A tilting steel converter hangs on two journals of 249.7 mm diameter, and each needs a plain bearing in a cast steel housing, bored 280 H7 and 220 mm wide. The load is up to 60 kN, the speed 1.5 rpm at most in short swings, and the place is hot and dusty. A shaft shoulder and a gear's hub may rub on the ends and must not touch the housing. Running play, once fitted, is to be 0.1 to 0.3 mm. At the housing's mid-width, grease arrives through a 9 mm hole, and 30 degrees round from it a 12 mm pin reaches in to 130 mm from the axis. Twelve are needed a year.

At this speed and load a greased plain bush is enough. I turn it from phosphor bronze, bore and seat in one chucking. The bore is 250 mm, with limits of -0.03 and -0.08 mm, and the wall 15 mm. At 226 mm long it stands 3 mm proud of the housing at each end, so shoulder and hub run on bronze.

Less the 6 mm grease groove, the pressure is 60,000 / (250 × 220) = 1.1 MPa. The outside is 280.08 js6, which gives 0.01 to 0.10 mm of interference. Pressing closes the bore by nearly as much, and leaves 0.13 to 0.26 mm of play on a journal of 249.7 mm.

The groove, 2 mm deep, runs round the middle of the bore, where an 8.5 mm hole feeds it. A 12 mm hole takes the pin, which stops the bush from turning or creeping out. It is drilled through the housing's pin hole once the bush is pressed in, as two finished holes would not line up, and the burr is scraped off the bore. The pin ends 5 mm short of the journal.

The part in FreeCAD (millimetres):

```python
"""Main bush."""

import math

import FreeCAD as App
import Part
from FreeCAD import Vector

JOURNAL_D = 250
BUSH_D, BUSH_L, PRESS = 280, 226, 0.08
GREASE_W, GREASE_H = 6, 2  # a groove round the bore of each bush
GREASE_ANGLE = 135
PIN_ANGLE = 105
PIN_D = 12


def radial_drill(angle, diameter):
    """A drill that runs outwards from the Z axis at that angle."""
    a = math.radians(angle)
    return Part.makeCylinder(
        diameter / 2, BUSH_D, Vector(0, 0, 0), Vector(math.cos(a), math.sin(a), 0)
    )


def grease_groove(bore, z):
    return Part.makeCylinder(bore / 2 + GREASE_H, GREASE_W, Vector(0, 0, z - GREASE_W / 2))


base = Vector(0, 0, -BUSH_L / 2)
bush = Part.makeCylinder((BUSH_D + PRESS) / 2, BUSH_L, base)
bush = bush.makeChamfer(1, [e for e in bush.Edges if isinstance(e.Curve, Part.Circle)])
bush = bush.cut(Part.makeCylinder(JOURNAL_D / 2, BUSH_L, base))
bush = bush.cut(grease_groove(JOURNAL_D, 0))
bush = bush.cut(radial_drill(GREASE_ANGLE, 2 * 4.25))
bush = bush.cut(radial_drill(PIN_ANGLE, PIN_D))

result = bush
Part.show(result)
```
